This is the rear half of a toy robot's left arm, which swings on a fixed tube 6.9 to 7.0 mm across, in a slot that ends 5.6 mm behind the arm's seam and leaves a radius of 12.5 mm round the pivot. Behind the slot stands the torso's round shoulder, 11.3 mm in radius about the pivot, which the arm must clear. The front half, which takes the drive, meets it in the seam and has a boss for a 2.3 mm screw 36 mm out from the pivot and 3.5 mm above the arm's centre line, and a plain rib that ends in the seam, 29 mm out and 3 mm below that line; between them the halves hold a 5 mm lamp with its flange 45.7 mm out, and a lens with a 24 mm flange, 1.2 mm thick, at 48.1 mm, whose dome is 21.7 mm across. Two wires of 0.9 mm run from the lamp into the torso while the arm swings 57°, or much further when a child lifts it, and a tug must not reach the solder; 200,000 a year.

The lamp's wires decide most of the inside. A rib 29 mm from the pivot has a notch 0.8 mm deep, so the closed halves pinch both 0.9 mm wires and take any tug. At the root they leave through a window 58° wide on the torso's side, which lets the arm swing without shearing them.

The root is a drum of 12.2 mm radius, 5.3 mm deep, so it clears the slot by 0.3 mm. Its bore tapers from 7.4 to 7.3 mm and runs freely on the tube.

At the hand a cross wall holds the lamp, and the end is drawn in to a 22 mm opening: the dome passes, the flange doesn't. The screw's head sits in a well, 1.5 mm from the seam.

It is an ABS moulding with 1.4 mm walls, open at the seam, so no slides are needed. The gate is on the root, which the shoulder hides. Ovals round the hand and a groove at the cuff are decoration.

The model, in CadQuery:

```python
"""Left rear arm."""

import math
import cadquery as cq

DRAFT, STEEP = 1.0, 0.6  # on walls; on ribs, bosses and pins
THIN = 1.4
CLEAR, WELL, TUBE, SEAT = 2.5, 4.8, 6.8, 1.5
ARM = ((6, 9.8), (13, 8.6), (19, 8.8), (25.5, 10.5), (33, 12.4), (41, 14.2), (46, 14.5), (49.1, 13.9))  # along the arm, radius
ARM_END, CUFF_X, ARM_SCREW = 51, 25.5, (36, 3.5)
BUMPS, BUMP_X, BUMP_R, BUMP_SIZE = 8, 43, 12, (6.8, 13)
ROOT_Y = 5.3
ARM_ROOT = 12.2
SHOULDER_R = 11.3
ARM_GRIP = (29, -3)
GRIP_T = 1.2
GRIP_NOTCH = (1.8, 0.8)
WIRE_WINDOW = (172, 230)


def lean(height, angle=DRAFT):
    return abs(height) * math.tan(math.radians(angle))


def polar(radius, angle):
    return radius * math.cos(math.radians(angle)), radius * math.sin(math.radians(angle))


def slab(at, wide, high, y0, y1, r=0.3, draft=STEEP):
    """A rounded rectangle drawn out from y0 to y1; it widens by its draft."""
    grow = lean(y1 - y0, draft)
    profile = cq.Sketch().rect(wide + 2 * grow, high + 2 * grow).vertices().fillet(r + grow)
    return cq.Workplane("XZ", origin=(at[0], y1, at[1])).placeSketch(profile).extrude(y1 - y0, taper=draft)


def stepped(at, *steps):
    """A body turned about y, at a point (x, z), from (y, diameter) pairs."""
    points = [(0, steps[0][0]), *((d / 2, y) for y, d in steps), (0, steps[-1][0])]
    return cq.Workplane("XY", origin=(at[0], 0, at[1])).polyline(points).close().revolve(360, (0, 0, 0), (0, 1, 0))


def rod(at, y0, y1, d, draft=STEEP):
    """A boss or core pin along y: d across at its free end y0, growing by its draft toward y1."""
    return stepped(at, (y0, d), (y1, d + 2 * lean(y1 - y0, draft)))


def screw_well(at, seat, outside):
    """The well in which a screw's head bears at y = seat, and the hole for its shank."""
    return stepped(at, (seat - SEAT - 0.2, CLEAR), (seat, CLEAR), (seat, WELL - 0.2), (outside, WELL - 0.2 + 2 * lean(outside - seat, STEEP)))


PIVOT = (0, 0)
LAMP_X, LENS_X = ARM_END - 5.3, ARM_END - 2.9  # flanges of the hand's lamp and lens


def arm_body(inset):
    curve = [(x, inset * 1.02 - r) for x, r in ARM]
    if inset > 1:
        end = [(ARM_END - THIN - 0.2, curve[-1][1]), (ARM_END - THIN + 0.1, -9)]
    else:
        end = [(ARM_END - 0.4 - inset, inset * 0.2 - 12.4), (ARM_END - inset + 0.1, -9)]
    return (
        cq.Workplane("XY")
        .moveTo(curve[0][0], 0)
        .lineTo(*curve[0])
        .spline(curve[1:], includeCurrent=True)
        .lineTo(*end[0])
        .lineTo(*end[1])
        .lineTo(end[1][0], 0)
        .close()
        .revolve(360, (0, 0, 0), (1, 0, 0))
    )


def arm_form(inset):
    form = (
        arm_body(inset)
        .cut(rod(PIVOT, -12, 12, 2 * (SHOULDER_R + inset) + 0.3, DRAFT))
        .union(rod(PIVOT, ROOT_Y - inset, -3, 2 * (ARM_ROOT - inset) - 0.2, DRAFT))
    )
    if inset > 1:
        passage = cq.Workplane("ZX", origin=(ARM_ROOT, -2, 0)).rect(9, 8).extrude(ROOT_Y - inset + 2, taper=DRAFT)
        form = form.union(passage)
    return form


def hand_bump():
    """One of the ovals round the hand."""
    wide, long = BUMP_SIZE
    return (
        cq.Workplane("XY")
        .moveTo(-long / 2, 0)
        .ellipseArc(long / 2, wide / 2, 180, 360)
        .close()
        .revolve(360, (0, 0, 0), (1, 0, 0))
        .rotate((0, 0, 0), (0, 1, 0), -5)
        .translate((BUMP_X, 0, BUMP_R))
    )


def cuff_groove():
    r = dict(ARM)[CUFF_X]
    return (
        cq.Workplane("XY")
        .polyline([(CUFF_X, 0.4 - r), (CUFF_X - 1.3, -r - 0.8), (CUFF_X + 0.5, -r - 0.8)])
        .close()
        .revolve(360, (0, 0, 0), (1, 0, 0))
    )


# The left arm lies along +x from its pivot.
half = arm_form(0)
for angle in range(0, 181, 360 // BUMPS):
    half = half.union(hand_bump().rotate((0, 0, 0), (1, 0, 0), -angle))
half = half.cut(cuff_groove()).cut(arm_form(THIN))

inside = arm_body(THIN / 2)
half = (
    half.union(rod(ARM_SCREW, 0, 30, TUBE).intersect(inside))
    .union(rod(PIVOT, 0, ROOT_Y - 0.5, TUBE + 2.8))
    .union(slab((LAMP_X + 1.6, 0), 1.1, 32, 0, 16).intersect(inside))  # wall for the lamp
    .union(slab(ARM_GRIP, GRIP_T, 4.4, 0, 16).intersect(inside))
)

# All that lies beyond the seam
far_side = cq.Workplane("XZ").rect(300, 300).extrude(80)
half = (
    half.cut(screw_well(ARM_SCREW, SEAT, 30))
    .cut(stepped(PIVOT, (-1, TUBE + 0.62), (ROOT_Y - 0.3, TUBE + 0.49), (ROOT_Y + 0.1, TUBE + 1.3)))
    .cut(far_side)
)

lamp_seat = (
    cq.Workplane("XY")
    .polyline([(LAMP_X, 0), (LAMP_X, -2.53), (LENS_X + 0.5, -2.53), (LENS_X + 0.5, -11), (ARM_END + 1, -11), (ARM_END + 1, 0)])
    .close()
    .revolve(360, (0, 0, 0), (1, 0, 0))
)
half = half.cut(lamp_seat)

grip_notch = (
    cq.Workplane("XZ", origin=(ARM_GRIP[0], GRIP_NOTCH[1], ARM_GRIP[1]))
    .rect(GRIP_T + 1, GRIP_NOTCH[0])
    .extrude(GRIP_NOTCH[1] + 1)
)

# the lamp's wires leave here
corners = [polar(r, angle) for r, angles in ((ARM_ROOT - 3, WIRE_WINDOW), (ARM_ROOT + 3, WIRE_WINDOW[::-1])) for angle in angles]
window = (
    cq.Workplane("ZX", origin=(0, -1, 0))
    .polyline([(z, x) for x, z in corners])
    .close()
    .extrude(3.6, taper=DRAFT)
)

result = half.cut(grip_notch).cut(window)
```
